The drive bay of a driverless stacker needs a cover that a mechanic lifts off alone.

Datum: x towards the nose, y from the middle, z from the floor.

- It begins at x 476, between steel flanks at y ±380.
- Its foot drops to z 270 in front, between a plate ending at x 768 and the nose at x 781.
- Pump and leads below reach z 850.
- Two M6 standoffs at x 505, y −130 and 30, end near z 915, on a roof that falls 3° towards the nose.
- A 12 mm switch stem passes at x 533, y 95.
- A key switch and a gauge sit in 22.3 mm holes at y ±200, z 825.
- The tiller's foot is 128 mm wide, up to z 378. A cover above it turns about x 744, with radius 96.5, from z 404 to 540.
- A gas spring holds the tiller upright. Its head, 436 mm wide, then hangs over the roof's front edge from z 936 up. The tiller can be pulled down 80° towards the nose.
- 5 to 40 °C; 150 a year.

For 150 a year a big, light, rounded shell points to vacuum forming: the tool is cheap and the part comes out in one piece. I use 6 mm ABS sheet, which draws down to about 3 mm.

Forming shapes the rest. The flanks have 3° of draft and the roof's shoulder a 34 mm radius, so the sheet leaves the tool and doesn't thin at a sharp edge. The flanks start at y ±378, 2 mm inside the steel.

In front a bulge at x 777 lets the foot drop in behind the nose. Above it the face leans back and carries key switch and gauge. A round niche of 99 mm radius gives the turning cover 2.5 mm of air. A notch 132 mm wide, routed after forming, passes the tiller's foot.

To come off, the hood must rise 158 mm before its notch clears the turning cover, and the upright tiller's head stops it after about 85 mm. So the mechanic first pulls the tiller straight down and straps it there against its gas spring.

ABS grows with heat, about 0.3 mm between the two roof screws over 20 °C. Their holes are 7.5 mm for M6, which leaves room for it.

CAD program (FreeCAD, mm):

```python
"""Hood."""

import math
import FreeCAD as App
import Part
from FreeCAD import Vector

PANEL_HOLE = 22.3  # IEC 60947-5-1 hole for 22 mm buttons and lamps
HALF = 400
NOSE_TOP = 280
SWIVEL_X = 744
HOOD_X0, HOOD_Z0, HOOD_TOP, HOOD_HALF, HOOD_DRAFT, HOOD_SHOULDER = 476, NOSE_TOP - 10, 920, 378, 3, 34  # its foot drops in between the nose and the drive plate
HOOD_WALL = 3
HOOD_FRONT = [(777, 260), (777, 322, 24), (708, 350, 24), (652, 864)]  # down the middle: the bulge, its shelf and the leaning face
HOOD_CROWN, HOOD_CORNER = (1060, 2400), (100, 46)  # radii in plan, at the bulge and above it
HOOD_NOTCH_HALF, HOOD_NOTCH_TOP, HOOD_NOTCH_R = 66, 382, 12
RECESS_R, RECESS_Z0, RECESS_TOP, RECESS_DRAFT, RECESS_EDGE_R = 99, 372, 545, 5, 8  # the spring cover swings in it
HOOD_SCREWS, KNOB_AT, KEY_AT, GAUGE_AT = [(505, -130), (505, 30)], (533, 95), (-200, 825), (200, 825)


def outline(corners, plane):
    """A face through corners (u, v), rounded where one is (u, v, radius). The first corner stays sharp."""
    wire = Part.Wire(path(corners + corners[:1]))
    wire.Placement = plane
    return Part.Face(wire)


def path(corners):
    """The edges of an open line through corners, rounded as in outline."""
    edges, start = [], Vector(*corners[0][:2])
    for before, corner, after in zip(corners, corners[1:], corners[2:]):
        here = Vector(*corner[:2])
        if len(corner) == 2:
            edges.append(Part.makeLine(start, here))
            start = here
            continue
        radius = corner[2]
        back, ahead = (Vector(*before[:2]) - here).normalize(), (Vector(*after[:2]) - here).normalize()
        half_angle = back.getAngle(ahead) / 2
        reach = radius / math.tan(half_angle)
        middle = here + (back + ahead).normalize() * (radius / math.sin(half_angle) - radius)
        edges += [Part.makeLine(start, here + back * reach),
                  Part.Arc(here + back * reach, middle, here + ahead * reach).toShape()]
        start = here + ahead * reach
    return edges + [Part.makeLine(start, Vector(*corners[-1][:2]))]


def along(edges, distance):
    """The point and the direction at a distance along a line."""
    for edge in edges[:-1]:
        if distance <= edge.Length:
            break
        distance -= edge.Length
    else:
        edge = edges[-1]
    share = min(1, distance / edge.Length)
    parameter = edge.FirstParameter + share * (edge.LastParameter - edge.FirstParameter)
    return edge.valueAt(parameter), edge.tangentAt(parameter)


HOOD_ROOF = App.Placement(Vector(HOOD_X0, 0, HOOD_TOP), App.Rotation(Vector(0, 1, 0), HOOD_DRAFT))


def hood_section(plane, front, crown, corner, half):
    """A cut through the hood: drafted flanks, two corners and a crowned front. It begins behind the rim."""
    draft = math.radians(HOOD_DRAFT)
    flank_way = Vector(math.cos(draft), -math.sin(draft), 0)
    normal = Vector(math.sin(draft), math.cos(draft), 0)
    start = Vector(0, half, 0)
    hub = Vector(front - HOOD_X0 - crown, 0, 0)
    lead = start - normal * corner - hub
    run = -lead.dot(flank_way) + math.sqrt((crown - corner) ** 2 - lead.dot(normal) ** 2)
    centre = hub + lead + flank_way * run
    way = (centre - hub).normalize()
    a, b = start - flank_way * 20, centre + normal * corner
    c, d = centre + (normal + way).normalize() * corner, centre + way * corner
    a2, b2, c2, d2 = [Vector(p.x, -p.y, 0) for p in (a, b, c, d)]
    wire = Part.Wire([
        Part.makeLine(a, b),
        Part.Arc(b, c, d).toShape(),
        Part.Arc(d, Vector(front - HOOD_X0, 0, 0), d2).toShape(),
        Part.Arc(d2, c2, b2).toShape(),
        Part.makeLine(b2, a2),
        Part.makeLine(a2, a),
    ])
    wire.Placement = plane
    return wire


def hood_recess(wall):
    """The round niche behind the tiller's foot."""
    radius, rise = RECESS_R + wall, (RECESS_R + wall) * math.tan(math.radians(RECESS_DRAFT))
    profile = [(0, RECESS_Z0 - wall - rise), (radius, RECESS_Z0 - wall, 10 + wall), (radius, RECESS_TOP + wall, 22 + wall), (0, RECESS_TOP + wall + rise)]
    plane = App.Placement(Vector(SWIVEL_X, 0, 0), App.Rotation(Vector(1, 0, 0), 90))
    return outline(profile, plane).revolve(Vector(SWIVEL_X, 0, 0), Vector(0, 0, 1), 360)


def hood_body(wall):
    """The hood's outside, or with wall the forming tool under it."""
    sections, line = [], path(HOOD_FRONT)
    length = sum(edge.Length for edge in line)
    count = round(length / 14)
    for k in range(count + 1):
        point, way = along(line, length * k / count)
        share = min(1, (HOOD_FRONT[0][0] - point.x) / (HOOD_FRONT[0][0] - HOOD_FRONT[2][0]))
        crown = 1 / ((1 - share) / HOOD_CROWN[0] + share / HOOD_CROWN[1])
        corner = (1 - share) * HOOD_CORNER[0] + share * HOOD_CORNER[1]
        plane = App.Placement(Vector(HOOD_X0, 0, point.y + wall * way.x), App.Rotation())
        sections.append(hood_section(plane, point.x - wall * way.y, crown - wall, corner - wall, HOOD_HALF - wall))
    for angle in (0, 22, 44, 64, 84):  # the shoulder, rounded into the roof
        inset = HOOD_SHOULDER - (HOOD_SHOULDER - wall) * math.cos(math.radians(angle))
        drop = HOOD_SHOULDER - (HOOD_SHOULDER - wall) * (math.sin(math.radians(angle)) if angle < 84 else 1)
        plane = HOOD_ROOF * App.Placement(Vector(0, 0, -drop), App.Rotation())
        sections.append(hood_section(plane, point.x - 0.5 - angle / 25 - inset, crown - inset, corner - inset, HOOD_HALF - inset))
    body = Part.makeLoft(sections, True, False, False, 8).cut(hood_recess(wall))
    front = [face for face in body.Faces if isinstance(face.Surface, Part.BSplineSurface) and len(face.Wires) > 1][0]
    rim = [wire for wire in front.Wires if not wire.isSame(front.OuterWire)][0]
    return body.makeFillet(RECESS_EDGE_R - wall, rim.Edges)


def seat_hole(y, z):
    """The hole for a button on the hood's leaning face."""
    (x0, z0, _), (x1, z1) = HOOD_FRONT[2:]
    lean, deep = (x0 - x1) / (z1 - z0), math.sqrt(HOOD_CROWN[1] ** 2 - y ** 2)
    point = Vector(x0 - lean * (z - z0) - HOOD_CROWN[1] + deep, y, z)
    way = Vector(1, y / deep, lean).normalize()
    return Part.makeCylinder(PANEL_HOLE / 2, 12, point - way * 6, way)


def roof_hole(x, y, diameter):
    """A hole that goes in through the hood's roof."""
    down = HOOD_ROOF.Rotation.multVec(Vector(0, 0, -1))
    return Part.makeCylinder(diameter / 2, 8, roof(x, y, -1), down)


def make_hood():
    hood = hood_body(0)
    hood = hood.common(Part.makeBox(900 - HOOD_X0, 2 * HALF, 1000 - HOOD_Z0, Vector(HOOD_X0, -HALF, HOOD_Z0)))
    hood = hood.cut(hood_body(HOOD_WALL))
    notch = outline(
        [(-HOOD_NOTCH_HALF, 200), (HOOD_NOTCH_HALF, 200), (HOOD_NOTCH_HALF, HOOD_NOTCH_TOP, HOOD_NOTCH_R), (-HOOD_NOTCH_HALF, HOOD_NOTCH_TOP, HOOD_NOTCH_R)],
        App.Placement(Vector(600, 0, 0), App.Rotation(Vector(1, 1, 1), 120)),
    )
    hood = hood.cut(notch.extrude(Vector(300, 0, 0)))
    for x, y in HOOD_SCREWS:
        hood = hood.cut(roof_hole(x, y, 7.5))  # room for the ABS to grow
    hood = hood.cut(roof_hole(*KNOB_AT, 16))
    for y, z in (KEY_AT, GAUGE_AT):
        hood = hood.cut(seat_hole(y, z))
    return hood


def roof(x, y, down=0):
    """A point on the hood's roof, or so far under it."""
    return HOOD_ROOF.multVec(Vector(x - HOOD_X0, y, -down))


result = make_hood()
Part.show(result)
```
